Under a bait boat's deck, this lever turns the starboard hopper latch through 35 degrees when a servo cam pushes it, and a spring brings it back. It hangs below the shoulder of a vertical 4 mm spindle with flats 3.1 mm apart and 3.9 mm long, then an M3 nut; the flats point 30 degrees outboard of straight aft at rest. From the spindle's axis, the cam's 4 mm pin starts 16 mm ahead and 19.5 mm inboard and can push with up to 26 N, a 4.4 mm stop pin stands 12.4 mm ahead and 12.6 mm inboard, the spring (2.9 to 6.8 N, 4.8 mm hooks) is anchored 26 mm ahead and 8.5 mm outboard, and the deck is 5.7 mm above the shoulder; 20,000 a year, in damp air.

Everything here depends on one angle. With the arm lying against both the stop and the cam's pin, the spindle's flats must point where the latch needs them, so the double-D hole is moulded 149 degrees from the arm. Assembly can't then set it wrong by a few degrees.

Glass-filled nylon keeps the arm stiff. It is 5 mm wide, 3 mm thick and reaches 28.5 mm, beyond the pin throughout its sweep. At the cam's full 26 N the root sees about 26 x 20 = 520 N mm, or 42 MPa.

The hub is 9.5 mm across and 4 mm thick. That is 0.1 mm more than the flats are long, so the nut clamps the lever and not the shaft's end.

The spring's peg stands on a low shelf beside the arm, 11.6 mm from the axis. At 6.8 N the spring pulls along a line 10.6 mm from the axis, which gives 0.07 N m. The peg rises to about 1 mm below the deck, so a slack hook has little chance to climb off.

The model, in build123d:

```python
"""Right latch lever."""

from math import asin, atan2, degrees, hypot, radians, tan
from build123d import *

CORE_DRAFT = 0.6
SHAFT_D = 4
FLATS = 3.1
HOPPER_Y = 41.5
LATCH_X = 304
LATCH_REST = 30
LEVER_T = 4
LEVER_ARM_T = 3
LEVER_W = 5
LEVER_L = 26
SERVO_X = 288
CAM_R = 22
CAM_PIN = 4
LEVER_REST = degrees(atan2(HOPPER_Y - CAM_R, SERVO_X - LATCH_X) - asin((CAM_PIN + LEVER_W + 0.1) / 2 / hypot(HOPPER_Y - CAM_R, SERVO_X - LATCH_X)))
LEVER_CLOCK = LATCH_REST + LEVER_REST  # from a lever's arm to the flats in its hub; the latch's nose is in line with the spindle's flats
LEVER_PEG, SHELF_W, SHELF_T, LEVER_PEG_TOP = (10, -5.8), 5, 1.5, 4.6  # the return spring's peg stands on a shelf and ends just under the deck, which keeps the hook on it
PEG = 3.4
UP = (Align.CENTER, Align.CENTER, Align.MIN)


def oblong(length, width, radius, z, x=0.0, y=0.0):
    with BuildSketch(Plane.XY.offset(z)) as outline:
        with Locations((x, y)):
            RectangleRounded(length, width, radius)
    return outline.sketch


def drafted(length, width, radius, z0, z1, draft, x=0.0, y=0.0):
    """A block with round corners that has its sizes at z0 and narrows towards z1."""
    less = abs(z1 - z0) * tan(radians(draft))
    with BuildPart() as block:
        loft([oblong(length, width, radius, z0, x, y), oblong(length - 2 * less, width - 2 * less, max(radius - less, 0.3), z1, x, y)], ruled=True)
    return block.part


def peg(x, y, tip, root, d, draft=0.7, mode=Mode.ADD):
    """A drafted boss or pin, d across at its tip."""
    radii = (d / 2, d / 2 + abs(root - tip) * tan(radians(draft)))[:: 1 if root > tip else -1]
    with Locations((x, y, min(tip, root))):
        Cone(*radii, abs(root - tip), align=UP, mode=mode)


def rod(x, y, z0, z1, d, mode=Mode.ADD):
    with Locations((x, y, min(z0, z1))):
        Cylinder(d / 2, abs(z1 - z0), align=UP, mode=mode)


def double_d(d, flats, z, turn=0):
    with BuildSketch(Plane.XY.offset(z)) as outline:
        Circle(d / 2)
        Rectangle(d + 1, flats, turn, mode=Mode.INTERSECT)
    return outline.sketch


with BuildPart() as lever:
    peg(0, 0, 0, -LEVER_ARM_T, 9.5, 1)
    rod(0, 0, -LEVER_T, -LEVER_ARM_T, 9.5)
    add(drafted(LEVER_L + LEVER_W / 2, LEVER_W, LEVER_W / 2 - 0.1, -LEVER_ARM_T, 0, CORE_DRAFT, (LEVER_L + LEVER_W / 2) / 2))
    reach = SHELF_W / 2 - LEVER_PEG[1]
    add(drafted(SHELF_W, reach, SHELF_W / 2 - 0.1, -LEVER_ARM_T, SHELF_T - LEVER_ARM_T, 1, LEVER_PEG[0], -reach / 2))
    peg(*LEVER_PEG, LEVER_PEG_TOP, -LEVER_ARM_T, PEG + 0.1)
    extrude(double_d(SHAFT_D + 0.1, FLATS + 0.06, 0, LEVER_CLOCK), -LEVER_T, mode=Mode.SUBTRACT)

result = lever.part
```
